- Closes the top of a space probe's central tube, carries an antenna tower above and hangs an antenna reel below. One a year.
- Datum: the tube's axis. The tube is 480 mm across; its end ring, 620 mm across, has twelve M6 threads on radius 262, from 15 degrees in steps of 30, and four M12 hoist threads on radius 293 at 45 degrees and every 90.
- Tower foot: a ring from radius 195 to 275, on the same M6 screws.
- Closure sheets, 0.6 mm, lie on top outside radius 280. Their M4 screws stand on radius 297, at 15 and 75 degrees in each quarter.
- Reel: 7 kg on a 180 mm tube, with M5 rods at (±75, ±35).
- An antenna guide with a 38 mm neck passes through the middle; two 6.35 mm coaxial feed-throughs, for panels to 8 mm, stand at (±14, 125).
- Launch: 12 g along the axis, in vacuum.

Everything here meets on two flat faces, so a plain disc does the job: 620 mm across, to match the end ring, and cut by laser from 6061-T6 plate. The clearance holes are cut in the same setting, which keeps tower, guide and reel on one axis. Only the eight M4 threads need a second step.

At 12 g the reel pulls about 820 N on a radius of 90 mm. With the plate held at the tube's wall, that gives under 10 MPa at 8 mm, even at the edge of the middle hole. Strength would allow half the thickness. I keep 8 mm for stiffness under the tower and for two diameters of M4 thread, and it is the most that the feed-throughs span. The price is 6.5 kg.

The M6 holes are 6.6 mm, so the tower's screws pass through to the ring. The hoist holes are 14 mm, so that eye bolts load the ring and not this plate. The middle hole is 38.3 mm, a bonding fit on the guide's neck.

The model, in CadQuery:

```python
"""Upper bulkhead."""

import math
import cadquery as cq


def sin(angle):
    return math.sin(math.radians(angle))


def cos(angle):
    return math.cos(math.radians(angle))


def turned(angle, x, y=0):
    """The point (x, y) turned about the origin."""
    return x * cos(angle) - y * sin(angle), x * sin(angle) + y * cos(angle)


def four(x, y):
    return [(-x, -y), (x, -y), (x, y), (-x, y)]


CLEAR = {2.5: 2.9, 3: 3.4, 4: 4.5, 5: 5.5, 6: 6.6, 8: 9}
FACET = 30
CORNERS = range(0, 360, FACET)
FACETS = [corner + FACET // 2 for corner in CORNERS]
WIRE_CORNERS = (0, 90, 180, 270)
BOOM_FACETS = (45, 135, 225, 315)
CLOSURE_INNER_R = 297
CLOSURE_INNER_AZ = (15, 75)
BULKHEAD_D, BULKHEAD_T, BULKHEAD_SCREW_R, COAX_WAY = 620, 8, 262, (0, 125)
HOIST_R = 293
HOIST_HOLE = 14
SMA_HOLE = 6.5
FEED_THROUGHS = [(x, COAX_WAY[1]) for x in (-14, 14)]
POST_SCREW = 35
MOUNT_HALF = 75
GUIDE_HOLE = 38.3


def hoist_points():
    return [turned(az, HOIST_R) for az in BOOM_FACETS]


bulkhead = (
    cq.Workplane("XY")
    .circle(BULKHEAD_D / 2)
    .circle(GUIDE_HOLE / 2)
    .extrude(BULKHEAD_T)
    .faces(">Z")
    .workplane(origin=(0, 0, BULKHEAD_T))
    .pushPoints([turned(az, BULKHEAD_SCREW_R) for az in FACETS])
    .hole(CLEAR[6])
    .pushPoints([turned(corner + az, CLOSURE_INNER_R) for corner in WIRE_CORNERS for az in CLOSURE_INNER_AZ])
    .hole(4)
    .pushPoints(four(MOUNT_HALF, POST_SCREW))
    .hole(CLEAR[5])
    .pushPoints(hoist_points())
    .hole(HOIST_HOLE)
    .pushPoints(FEED_THROUGHS)
    .hole(SMA_HOLE)
)

result = bulkhead
```
